Two levers inside the left shell of a hydraulic grab take the closing cylinder's force into the shell's cross tube. Design that lever; both are alike, with their inner faces 56 mm either side of the grab's centre plane.

From the shell's pivot axis, x outward, y up:
- cylinder pin, 42 mm, at (−19.1, 98.2)
- pin of the link to the other shell, 35 mm, at (−72.7, 65.5)
- cross tube, 90 mm, at (116.6, −4.0)
- a 6 mm deck plate that starts on top of the tube and falls outward at 9 degrees, slotted for its first 44 mm to receive the lever.

The pivot pin itself ends in another plate farther out. Its nut and 44 mm washer are fitted from the centre of the grab, through this lever.

Each lever takes 79.5 kN outward on closing and 55 kN inward on opening, every cycle. A blocked blade adds 43 kN at the link pin. Yearly need: 300.

All the forces lie in the lever's plane, so a flat plate is the right form. I use 15 mm S355, laser cut. The cylinder pin then bears with 79,500 / (15 × 42) = 126 MPa. The pin holes are bored after the shell is welded, in line with the neighbouring plates, because welding would pull finished holes out of line.

The end round the cylinder pin has a 39 mm radius, which leaves 18 mm of steel. In the 55 kN pull the two sides see about 100 MPa. The link pin's end is 36 mm in radius.

A 46 mm hole at the pivot lets the washer and nut through, and a rim of 52 mm radius makes up for it. The lever goes right round the cross tube with 16 mm of plate, so it can be welded all the way round. Beyond the tube an open slot, 6.4 mm high, slides over the deck plate and locks into the deck's own slot.

The part in CadQuery (millimetres):

```python
"""Left inner lever."""

from math import asin, atan2, cos, degrees, dist, hypot, radians, sin
import cadquery as cq

HEAVY_PLATE = 15
SKIN = 6
WELD_GAP = 0.4  # where a piece is welded into a cut hole or slot
PIN_BORE = 35
ROD_PIN_BORE = 42  # the cylinder's pins span the whole width between the inner levers
PIVOT_X, PIVOT_Z = 210, 450
SHOULDER = (239, -152)
SKIN_R = 172
BACK_ANGLE, LEG_ANGLE = 81, 2.5  # where the shoulder's arc starts and ends
DECK_SLOT_TO = -100  # deck and levers are slotted into each other
TUBE_D = 90
TUBE_AT = -144
BLADE_T = 20
BLADE_LAND = 3
LEVER_EYE_R = 36
CRANK_EYE_R = 39  # the inner levers' ends round the cylinder's pins
LEVER_TOE, LEVER_NOSE, LEVER_RISE = -56, -71, 30
LEVER_RING, LEVER_JAW = 16, (-69, -8)  # each lever goes right round the cross tube and on under the deck
INNER_KNEE = (-165, 100)
SOCKET_HOLE_D, SOCKET_RING_R = 46, 52  # lets the main nut, its washer and its socket through
CRANK, CRANK_LEAN = 100, 11  # pivot to cylinder pin, leaning inward
LOWER_ARM, LOWER_LEAN = 100, 5  # the right shell's link pin, from straight down; this keeps the link at least 41 degrees from dead centre
TIMING_LEAN = 48  # the left shell's link pin, leaning inward


def polar(r, angle, about=(0, 0)):
    return about[0] + r * cos(radians(angle)), about[1] + r * sin(radians(angle))


NEUTRAL_R = SKIN_R - SKIN / 2
ARC_L = NEUTRAL_R * radians(BACK_ANGLE - LEG_ANGLE)


def skin(along, above=0):
    """A point of the shell: along the skin from the start of its arc, and above its outer face."""
    on_arc = min(max(along, 0), ARC_L)
    angle = BACK_ANGLE - degrees(on_arc / NEUTRAL_R)
    return polar(along - on_arc, angle - 90, polar(SKIN_R + above, angle, SHOULDER))


TIP_AT = ARC_L + (skin(ARC_L, BLADE_T - BLADE_LAND)[1] + PIVOT_Z) / cos(radians(LEG_ANGLE))
TIP = skin(TIP_AT, BLADE_T - BLADE_LAND)
TUBE = skin(TUBE_AT, -TUBE_D / 2)
SWING = degrees(atan2(TIP[0], -TIP[1]) + asin(PIVOT_X / hypot(*TIP)))  # until the edges meet
UPPER_PIN = polar(CRANK, 90 + CRANK_LEAN)
LOWER_PIN, LOWER_SHUT = polar(LOWER_ARM, -90 - LOWER_LEAN), polar(LOWER_ARM, -90 - LOWER_LEAN - SWING)


def timing_arm():
    """The left shell's arm at which one link fits both the open and the shut grab, so that the blades meet in the middle."""
    (ax, ay), (bx, by) = [(2 * PIVOT_X + x, -y) for x, y in (LOWER_PIN, LOWER_SHUT)]
    (ux, uy), (vx, vy) = polar(1, 90 + TIMING_LEAN), polar(1, 90 + TIMING_LEAN - SWING)
    return (bx * bx + by * by - ax * ax - ay * ay) / (2 * (ax * ux + ay * uy - bx * vx - by * vy))


def heading(a, b):
    return degrees(atan2(b[1] - a[1], b[0] - a[0]))


TIMING_PIN = polar(timing_arm(), 90 + TIMING_LEAN)


def eye(centre, r):
    return (*centre, r, "eye")


def outline(thickness, *marks):
    """A plate, anticlockwise through corners (x, y), rounded corners (x, y, r) and round eyes."""
    runs = []
    for a, b in zip(marks, marks[1:] + marks[:1]):
        ra, rb = (m[2] if len(m) == 4 else 0 for m in (a, b))
        way = heading(a, b) + degrees(asin((ra - rb) / dist(a[:2], b[:2])))
        runs.append((polar(ra, way - 90, a), polar(rb, way - 90, b)))
    plate = cq.Workplane("XY", origin=(0, 0, -thickness / 2)).moveTo(*runs[0][0])
    for (_, end), (after, _) in zip(runs, runs[1:] + runs[:1]):
        plate = plate.lineTo(*end)
        if dist(end, after) > 0.001:
            plate = plate.tangentArcPoint(after, relative=False)
    plate = plate.close().extrude(thickness)
    for x, y, r in (m for m in marks if len(m) == 3):
        plate = plate.edges(cq.selectors.NearestToPointSelector((x, y, 0))).fillet(r)
    return plate


def lever_root(knee):
    """The part of every lever that goes round the cross tube and takes the deck in a slot."""
    top = SKIN + WELD_GAP
    slot = skin(*LEVER_JAW), skin(LEVER_JAW[0]), skin(DECK_SLOT_TO), skin(DECK_SLOT_TO, top), skin(LEVER_TOE, top)
    return eye(TUBE, TUBE_D / 2 + LEVER_RING), *slot, (*skin(LEVER_NOSE, LEVER_RISE), 6), (*skin(knee[0], LEVER_RISE), knee[1])


shape = outline(
    HEAVY_PLATE,
    *lever_root(INNER_KNEE),
    eye(UPPER_PIN, CRANK_EYE_R),
    eye(TIMING_PIN, LEVER_EYE_R),
    eye((0, 0), SOCKET_RING_R),
)
lever = (
    shape.faces(">Z")
    .workplane(origin=(0, 0, HEAVY_PLATE / 2))
    .pushPoints([(0, 0)])
    .hole(SOCKET_HOLE_D)
    .pushPoints([TUBE])
    .hole(TUBE_D + WELD_GAP)
    .pushPoints([UPPER_PIN])
    .hole(ROD_PIN_BORE)
    .pushPoints([TIMING_PIN])
    .hole(PIN_BORE)
)

result = lever
```
